Four a year: the panel that joins a spacecraft's solar wing to its root and carries two more panels, folded behind it for launch.

Datum: middle of the root edge; x along the panel, y across.
- Root fitting: M2 threads at x = 4, y = ±15.
- Cells: seven, 39.6 x 69.2, the first centred at x = 27.8, at 41.5 pitch, with 7 mm cropped off the corners nearest the root. They need wiring on the panel.
- Hinges: on fold lines at y = ±39.25, centred at x = 30.4 and 279.4. Each has a body 24 long, reaching 3.8 inside the line, and two 3.2 mm spigots, ±20.75 along it and 4.65 inside it.
- Ties: at x = 173.05 and 304.6, legs 3.4 apart, tape 1.2 x 0.4. The folded panels end at x = 303.
- Wall dowel, 2.5 mm, at x = 315.5.

Length ends at x = 324. From the panel's back, 3.6 mm are free for panel, cells and pads. Ties pull 15 N; launch is 15 g.

Cells need a flat insulator with wiring on it, and a circuit board is both. FR4, 1.2 mm thick, is etched and routed without any tool made for four pieces. It is less stiff than a carbon-faced panel, but the ties hold it at two places during launch and afterwards only the shock of opening and slow turns load it.

The panel is 303 x 78 mm, which keeps its edges 0.25 mm inside the fold lines and leaves 4.4 mm beside the cells. Four notches, 24.6 mm long, let the hinge bodies through. The 3.3 mm spigot holes lie where the cells' corners are cropped or beyond the last cell, so the hinges cost no cell area.

One pair of 1.6 mm tie holes fits the 1.9 mm gap between the fourth and fifth cells. The other pair lies in a tab, 10 mm wide and 16 mm long, beyond the folded panels. The tab also has a 4 x 2.6 mm slot: the dowel holds the tip sideways but leaves it free lengthwise.

CAD program (build123d, mm):

```python
"""Wing middle panel."""

from build123d import *

UP = (0, 0, 1)
AFT = (0, 1, 0)
RIGHT = (1, 0, 0)
SIDES = (-1, 1)
CLEARANCE = {1.6: 1.8, 2: 2.2, 2.5: 2.9, 3: 3.4}
HINGE_PIN_L = 24
HINGE_NOTCH = HINGE_PIN_L + 0.6
TIE_HOLE_D = 1.6
TAPE = (0.4, 1.2)
ROD_D = 3
WING_FROM, WING_L, WING_PITCH, WING_GAP = 24, 303, 78.5, 0.25
WING_W = WING_PITCH - 2 * WING_GAP
WING_T = 1.2
INNER_TRIM = 0.8  # the inner panel's free edge clears the line of the outer fold's pins
CELL_PITCH = 41.5
CELL_FROM = 27.8
CELL_COUNT = 7
WING_EAR_X = 4.65
WING_SPIGOT_HOLE = 3.3
WING_HINGES = [CELL_FROM + CELL_PITCH * k + 2.6 for k in (0, CELL_COUNT - 1)]
WING_PLATE, WING_NOTCH = (4.3, CELL_PITCH, 0.8), 3.8
FITTING_HOLES = [(28, -15), (28, 15)]
TIED_GAP, TIE_SLOT, WING_TAB = 4, (1.6, 12), (16, 10)
WING_TIES = (WING_FROM + WING_L + 1.6, WING_FROM + CELL_FROM + (TIED_GAP - 0.5) * CELL_PITCH)
TIP_PIN_X = 339.5
TIP_SLOT = (4, 2.6)


def span(middle, size):
    return middle - size / 2, middle + size / 2


def shifted(points, by):
    return [(u + by[0], v + by[1]) for u, v in points]


def at_z(z, points):
    return [(x, y, z) for x, y in points]


def facing(points, way):
    return [Location(Plane(p, z_dir=way)) for p in points]


def across(axis, level):
    """The sketch plane across an axis: (y, z) across x, (x, z) across y, (x, y) across z."""
    return {"x": Plane.YZ.offset(level), "y": Plane.XZ.offset(-level), "z": Plane.XY.offset(level)}[axis]


def pad(sketch, axis, ends, mode=Mode.ADD):
    """Extrudes a flat sketch between two levels of an axis."""
    way = {"x": RIGHT, "y": AFT, "z": UP}[axis]
    extrude(across(axis, min(ends)) * sketch, abs(ends[1] - ends[0]), dir=way, mode=mode)


def block(x, y, z, r=0, axis="z", mode=Mode.ADD):
    """A rectangle extruded along an axis, with its corners rounded by r."""
    u, v, ends = {"x": (y, z, x), "y": (x, z, y), "z": (x, y, z)}[axis]
    width, height = abs(u[1] - u[0]), abs(v[1] - v[0])
    with BuildSketch() as outline:
        with Locations((sum(u) / 2, sum(v) / 2)):
            RectangleRounded(width, height, r) if r else Rectangle(width, height)
    pad(outline.sketch, axis, ends, mode)


def pocket(x, y, z, r=0, axis="z"):
    block(x, y, z, r, axis, Mode.SUBTRACT)


def holes(points, way, d, depth):
    """Holes into the face that looks toward way."""
    with Locations(*facing(points, way)):
        Cylinder(d / 2, depth, align=(Align.CENTER, Align.CENTER, Align.MAX), mode=Mode.SUBTRACT)


TIE_HOLES = ROD_D / 2 + TAPE[0] / 2
OUTER, MIDDLE, INNER = -1, 0, 1  # the outer panel is hinged to the middle one at -y, the inner one at +y


def hinged_edges(panel):
    return SIDES if panel == MIDDLE else (-panel,)


def wing_ears(edge):
    """Where the spigots of the two leaves along one edge stand in a panel."""
    return [(x + s * WING_PLATE[1] / 2, edge * (WING_PITCH / 2 - WING_EAR_X)) for x in WING_HINGES for s in SIDES]


panel = MIDDLE

z, half = (0, WING_T), WING_PITCH / 2
with BuildPart() as laminate:
    block((0, WING_L), (-WING_W / 2, WING_W / 2 - INNER_TRIM * (panel == INNER)), z)
    for x in WING_HINGES:
        for edge in SIDES if panel != OUTER else (1,):
            pocket(span(x, HINGE_NOTCH), (edge * (half - WING_NOTCH - 0.3), edge * (half + 5)), z, 1)
    for edge in hinged_edges(panel):
        holes(at_z(WING_T, wing_ears(edge)), UP, WING_SPIGOT_HOLE, WING_T)
    if panel == MIDDLE:
        block((WING_L - 3, WING_L + WING_TAB[0]), span(0, WING_TAB[1]), z, 2)
        pocket(span(TIP_PIN_X - WING_FROM, TIP_SLOT[0]), span(0, TIP_SLOT[1]), z, 1)
        holes([(x - WING_FROM, s * TIE_HOLES, WING_T) for x in WING_TIES for s in SIDES], UP, TIE_HOLE_D, WING_T)
        holes(at_z(WING_T, shifted(FITTING_HOLES, (-WING_FROM, 0))), UP, CLEARANCE[2], WING_T)
    else:
        pocket(span(WING_TIES[1] - WING_FROM, TIE_SLOT[0]), span(0, TIE_SLOT[1]), z, 0.6)

result = laminate.part
```
